Two cable leads leave a hosed-down servo motor through a metal block with a plastic cover on top. One soft piece has to seal cover, block and leads. Datum: the block's top face, midway between the cover's screws; x forward, mm.

- Recess in the block: x -5.5 to 9.5, 16 wide, 1.5 deep, corners R2.2. Below it a wire shaft, x -3.5 to 8, 13.2 wide, which breaks into the motor's round bore 6 to 6.65 below the block's top; its edge there must not chafe the wires.
- The cover closes flat on the block. Inside it is 5.5 high. Between x -5.5 and -2.5 it has a pocket 13.55 wide; its hollow from there to x 7 is 11.2 wide.
- Leads: 5.2 across, side by side at y ±3.3, 2.3 above the block, leaving toward -x.
- Fourteen wires rise through the shaft into the leads.
- IP65 at -20 to 100 °C, some grease.
- 8,000 a year.

Everything here seals by being squeezed, so the piece is drawn larger than its room where it seals. NBR suits the grease and the temperature range. The piece is pressed in a mould with one slide, which cores the lead holes.

A frame fills the block's recess and stands 0.45 mm above it. The closing cover presses that flat, nearly a quarter of the frame's 1.95 mm.

At the rear a wall, 3 mm thick and 14 wide, rises into the cover's pocket. It is 0.45 mm too wide and too high, so it is pressed at the top and both flanks. Its two holes are 4.6 mm for 5.2 mm leads, with 2 mm of rubber between them.

A collar with a 1 mm wall hangs 6.8 deep into the shaft and keeps the wires off the metal edge. The opening inside it, 9.5 by 11.2, lets the wires and their crimped pins through.

CAD program (CadQuery, mm):

```python
"""Grommet. A frame that seals the cover to the block, a wall that seals the two leads, and a collar; drawn before it is squeezed."""

import cadquery as cq

COVER_W = 25.5  # at its base
COVER_H = 7
COVER_ROOF = 1.5
CHAMBER = (-2.5, 7, 11.2)  # from, to, width
GROMMET = (-5.5, 9.5, 16)  # from, to, width
GROMMET_COLLAR = (1, 6.8)  # lines the chamber, and keeps the wires off its edge: wall, depth
GROMMET_WALL = 14  # width of the wall round the leads, which stands between the wells of the cover's screws
GROMMET_SEAT = 1.5
GROMMET_SQUEEZE = 0.45  # in height, and across its wall
CUTTER_R = 2.2
LEAD_HOLE = 4.6  # in the grommet
LEAD_AT = (3.3, 2.3)  # to each side, above the block


def opening(bottom, top, rear, front, width, wall=0):
    """A rounded rectangle along the motor, for the chamber or the grommet, grown by wall."""
    return (
        cq.Workplane("XY", origin=((rear + front) / 2, 0, bottom))
        .rect(front - rear + 2 * wall, width + 2 * wall)
        .extrude(top - bottom)
        .edges("|Z")
        .fillet(CUTTER_R + wall)
    )


ROOF = COVER_H - COVER_ROOF

wall, depth = GROMMET_COLLAR

# only the wall stands above the frame
above = (
    cq.Workplane("XY", origin=(0, 0, GROMMET_SQUEEZE))
    .box(COVER_W, COVER_W, COVER_H, centered=(True, True, False))
    .cut(
        cq.Workplane("XY", origin=(CHAMBER[0] - COVER_W, 0, GROMMET_SQUEEZE))
        .box(COVER_W, GROMMET_WALL, COVER_H, centered=(False, True, False))
    )
)

leads = (
    cq.Workplane("YZ", origin=(GROMMET[0], 0, 0))
    .pushPoints([(-LEAD_AT[0], LEAD_AT[1]), LEAD_AT])
    .circle(LEAD_HOLE / 2)
    .extrude(CHAMBER[0] + CUTTER_R - GROMMET[0])
)

result = (
    opening(-GROMMET_SEAT, ROOF + GROMMET_SQUEEZE, *GROMMET)
    .cut(above)
    .union(opening(-depth, 0, *CHAMBER, wall))
    .cut(opening(-depth, GROMMET_SQUEEZE, *CHAMBER))
    .cut(leads)
)
```
